The pilot housing of a plug-on air valve, moulded in PA6-GF30, has air lanes open at its underside. This part closes them and guides the valve's contacts. Take x from the valve's middle, y from its front, z from the rail's top.

- Housing underside: z 1, from y 47.5 to 87.6. Lanes are 1.1 mm wide, roofed at z 2.4, at x -3.1, -0.8, 1.5 and 3.4. In that order, the centres of their round ends lie at y 52.8 and 77.5, 54 and 77.5, 57.3 and 59.8, 50.5 and 79.8. At least 1 mm of height must stay free.
- Rail air holes: supply (-0.8, 54), exhaust (3.4, 50.5). An M2 screw passes at (0, 50.5).
- Ball springs, 1.1 mm inside, stand at z 1.4 in 1.75 mm wells at y 62.5 and 77.5.
- Three 0.5 mm pins, 2 mm apart at y 86.1, reach z -8.3. They pass a rail window of 8.8 x 4.3 mm into a 6 x 2 mm socket, whose top is at z -4.8 and whose board is at z -9.1. The pins mustn't touch anything first.
- 8 bar on about 60 mm² pushes it off with 48 N.
- -5 to 50 °C, pitch 10.5 mm, 120,000 a year.

An airtight lid over narrow lanes leaves no room for screws or a gasket, so this part is welded on by ultrasound. That calls for the housing's own plastic, PA6-GF30, injection moulded. The small ridges that melt are not shown.

The plate is 1 mm thick and fills the gap between housing and rail. Tongues rise 0.4 mm into the lanes and wells and place the part for welding. They leave the lanes 1.0 mm high, and are cut away at the two air holes. In each well a 0.9 mm pin centres the ball's spring. The tongues are 1.0 mm wide in the lanes and 1.65 mm across in the wells, which gives them 0.05 mm play all round. At 1.1 and 1.75 mm, just like the room they enter, they would have none, and some would jam and hold the plate off the weld.

Below the plate a shroud surrounds the contact pins. It is 8.8 mm long, 0.5 mm longer than the pins reach, and stops 0.3 mm above the board. When a valve is set down, the shroud enters the rail's window first, with 0.1 mm play a side, and then slips over the socket. Only then do the pins go in. A flared mouth helps it find the socket.

The weld must hold 48 N and stay tight, so it needs a pressure test.

The part in CadQuery (millimetres):

```python
"""Sole. Welded under the housing by ultrasound, it closes the lanes; the ridges that melt are left out."""

import cadquery as cq

DRAFT = 0.5
PORT_14, PORT_84 = (54, 16), (50.5, 4.5)
VALVE_W = 10.3
VALVE_L = 88.7
CAP_L = 5.5
BODY_L = 42
BODY_END = CAP_L + BODY_L
SCREW_YS = (2.6, 50.5)
SCREW_HOLE = 2.2
PILOT_YS = (62.5, 77.5)
SOLE_T = 1
TONGUE_TOP = 1.4
LANE_W = 1.1
UPTAKE_D = 1
LANE_12, LANE_SUPPLY, LANE_14, LANE_84 = -3.1, -0.8, 1.5, 3.4
PILOT_IN, PILOT_OUT = PILOT_EYES = (LANE_SUPPLY, PORT_14[0]), (LANE_84, PORT_84[0])
STACKS = ((LANE_12, 52.8), (LANE_14, 57.3))
OUTLETS, VENTS = ((LANE_12, PILOT_YS[1]), (LANE_14, PILOT_YS[0] - 2.7)), [(LANE_84, y + 2.3) for y in PILOT_YS]
LANES = [*zip(STACKS, OUTLETS), (PILOT_IN, (LANE_SUPPLY, PILOT_YS[1])), (PILOT_OUT, VENTS[1])]
CONTACT_Y, CONTACT_WINDOW, PIN_PITCH = 86.1, (8.8, 4.3, 1.5), 2
SHROUD_L, SHROUD_ROOM = 8.8, (6.3, 2.3)
WELL_D = 1.75
TONGUE_PLAY = 0.05  # all round, in the housing's lanes and wells
TONGUE_W = LANE_W - 2 * TONGUE_PLAY
CONTACTS = [(n * PIN_PITCH, CONTACT_Y) for n in (-1, 0, 1)]  # coil 14, common, coil 12
WELLS = [(0, y) for y in PILOT_YS]

width, length, radius = CONTACT_WINDOW
sole = cq.Workplane("XY", origin=(0, BODY_END, 0)).box(
    VALVE_W, VALVE_L - BODY_END, SOLE_T, centered=(True, False, False)
)

# tongues, which enter the lanes and the wells
tongues = cq.Workplane("XY").pushPoints(WELLS).circle(WELL_D / 2 - TONGUE_PLAY).extrude(TONGUE_TOP)
for (x, start), (_, end) in LANES:
    tongues = tongues.union(
        cq.Workplane("XY")
        .center(x, (start + end) / 2)
        .slot2D(end - start + TONGUE_W, TONGUE_W, 90)
        .extrude(TONGUE_TOP)
    )
tongues = tongues.cut(cq.Workplane("XY").pushPoints(PILOT_EYES).rect(1.5, 2.4).extrude(TONGUE_TOP))
sole = sole.union(tongues)

# centres the ball's spring
sole = sole.union(
    cq.Workplane("XY").workplane(offset=TONGUE_TOP).pushPoints(WELLS).circle(0.9 / 2).extrude(0.5)
)

sole = sole.cut(
    cq.Workplane("XY").pushPoints([*PILOT_EYES, *CONTACTS]).circle(UPTAKE_D / 2).extrude(SOLE_T)
)
sole = sole.cut(
    cq.Workplane("XY").center(0, SCREW_YS[1]).circle((SCREW_HOLE + 0.2) / 2).extrude(SOLE_T)
)

# the shroud is longer than the pins: it finds the rail's window, then the socket
outline = cq.Sketch().rect(width - 0.2, length - 0.2).vertices().fillet(radius - 0.1)
sole = sole.union(
    cq.Workplane("XY", origin=(0, CONTACT_Y, 0)).placeSketch(outline).extrude(-SHROUD_L, taper=DRAFT)
)
for flare, depth, taper in ((0.15, SHROUD_L, DRAFT), (0.75, 0.6, 30)):
    sole = sole.cut(
        cq.Workplane("XY", origin=(0, CONTACT_Y, -SHROUD_L))
        .rect(SHROUD_ROOM[0] + flare, SHROUD_ROOM[1] + flare)
        .extrude(depth, taper=taper)
    )

result = sole
```
